Inside a hollow steel shaft of 18 mm bore runs a 12 mm shaft, at up to 3,200 rpm. Needle bearings guide it at both ends, with 1,570.5 mm between their facing sides. So that it can't whip, two sealed ball bearings, 12 x 18 x 4, sit between them at about the third points.

We want three equal parts that keep those two bearings in place. They turn with the outer shaft and slide in from one end. A bearing may drift by up to 3 mm in all, but must never be squeezed endwise. The bearings' outer rings reach in to 14.5 mm diameter; the inner rings must not be touched. The shafts warm up by some 40 degrees in service. That makes 120 a year.

A plain tube does it. The outside is 17.88 mm, so it slides down an 18 mm bore 1.57 m long without jamming. The bore is 16 mm: it bears on the outer rings only, and clears the inner shaft by 2 mm all round.

Length is the one size that needs thought. Less the two bearings, each part has 520.8 mm. I make it 520.1, which leaves 0.35 mm at each end and 2.2 mm of drift in all. Aluminium grows more than the steel round it, by 11 x 10⁻⁶ x 520 x 40 = 0.23 mm, so the gap never closes, and it also covers the saw's tolerance.

The load is next to nothing, so light 6061 drawn tube suffices. It is sawn to length, and the centreless grinder brings the outside to size. There is nothing else to machine.

The part in CadQuery (millimetres):

```python
"""Bend spacer."""

import math
import cadquery as cq

TUBE_L = 1450
TUBE_RING_T = 12
CASE_Z = -TUBE_L - TUBE_RING_T
ROLL_COUPLING_L = 72
ROLL_COUPLING_AT = 27
COUPLING_HUB = 21
WHEEL_W = 17
WHEEL_GAP = 1.5
WHEEL_LIP = 2
MOTOR_ANGLES = {4: 0, 5: 120, 6: -120}
WHEEL_AT = {axis: -14 - (axis - 4) * (WHEEL_W + WHEEL_GAP) for axis in MOTOR_ANGLES}  # front faces, from the case's front
SHAFT_BORE = {4: 32, 5: 18, 6: 0}  # honed tube, H8, as it is sold
NEEDLES = {4: (20, 18, 10), 5: (12, 14, 10)}  # bearings in the ends of a shaft: width, and how far they lie in from its rear and front
STEADIES = {4: (1, 1.5), 5: (2, 1)}  # sealed bearings between them, so that the next shaft can't whip at 3200 rpm: how many, and the wall of their spacers
THIN_BRG_W, SPACER_PLAY = 4, 0.12
SPACER_GAP = 0.35  # at each end of an aluminium spacer, for it to grow into
CASE_L = 70
WRIST_Z = 265
CROSS_Z = -109
SMALL_BRG_W = 8
SHORT_IN = 10
MITRE_SEAT = 47
COUPLING_REAR = ROLL_COUPLING_AT - ROLL_COUPLING_L
APEX_Z = WRIST_Z + CROSS_Z
SHAFT_FRONT = {4: COUPLING_REAR + COUPLING_HUB + 1, 5: APEX_Z - MITRE_SEAT, 6: APEX_Z - SHORT_IN}
SHAFT_REAR = {4: CASE_Z + WHEEL_AT[4] - WHEEL_W - 0.5, 5: CASE_Z + WHEEL_AT[5] - WHEEL_W + WHEEL_LIP, 6: CASE_Z - CASE_L - SMALL_BRG_W}


def needle_ends(axis):
    """The rear faces of the two needle bearings in a shaft."""
    width, rear_in, front_in = NEEDLES[axis]
    return SHAFT_REAR[axis] + rear_in, SHAFT_FRONT[axis] - front_in - width


def spacer_length(axis):
    (rear, front), count = needle_ends(axis), STEADIES[axis][0]
    return math.floor(10 * (front - rear - NEEDLES[axis][0] - count * THIN_BRG_W) / (count + 1)) / 10 - 2 * SPACER_GAP


def spacer(axis):
    return (
        cq.Workplane("XY")
        .circle((SHAFT_BORE[axis] - SPACER_PLAY) / 2)
        .circle(SHAFT_BORE[axis] / 2 - STEADIES[axis][1])
        .extrude(spacer_length(axis))
    )


def make_bend_spacer():
    return spacer(5)


result = make_bend_spacer()
```
